Each driven joint of a prosthetic hand turns on a fixed, hardened 4 mm pin. Two bearings per joint sit in the aluminium ears of the moving housing.

- Seat: a 5 mm reamed hole through an ear at least 2.55 mm thick. A gear fills the space behind the ear, so nothing may stand out there.
- Outside the ear, a fixed cheek stands 1.2 mm from its face. The bearing must also keep the housing centred between the two cheeks.
- The ear is rounded at 3.8 mm about the pin.
- Load: up to 300 N on each bearing at standstill, far less in motion.
- Motion: 90 degrees to and fro, at about 100 degrees/s.
- 2,400 a year.

The motion is slow and the highest load comes at rest, so a plain bush does. I turn it from phosphor bronze, which runs well on a hardened pin.

The shank is 2.5 mm long, just short of the thinnest ear, so it stays clear of the gear. A flange 1.1 mm thick fills the gap to the cheek but for 0.1 mm, and takes the side thrust. At 5.8 mm across it stays inside the ear's outline.

The shank is 5.03 mm for a press fit, with a chamfer to start it. The bore is 4.03 mm, for 0.03 mm of play; pressing closes it by about half of that, so each pair is reamed through in place. That also lines the two up. The bore carries over about 3.5 mm: 300 N / (3.5 x 4) mm² = 21 MPa.

CAD program (CadQuery, mm):

```python
"""Bush."""

import cadquery as cq

PIVOT_D = 4
PIN_PLAY = 0.03
PIVOT_SEAT = 5
BUSH_PRESS = 0.03
BUSH_L = 2.5
BUSH_FLANGE = 1.1
PIVOT_FLANGE_D = 5.8
BREAK = 0.3

r, shank, flange = (PIVOT_D + PIN_PLAY) / 2, (PIVOT_SEAT + BUSH_PRESS) / 2, PIVOT_FLANGE_D / 2

result = (
    cq.Workplane("XZ")
    .polyline([
        (r, -BUSH_L),
        (shank - 0.15, -BUSH_L),
        (shank, BREAK - BUSH_L),
        (shank, 0),
        (flange, 0),
        (flange, BUSH_FLANGE - BREAK),
        (flange - BREAK, BUSH_FLANGE),
        (r + 0.1, BUSH_FLANGE),
        (r, BUSH_FLANGE - 0.1),
    ])
    .close()
    .revolve(360, (0, 0, 0), (0, 1, 0))
)
```
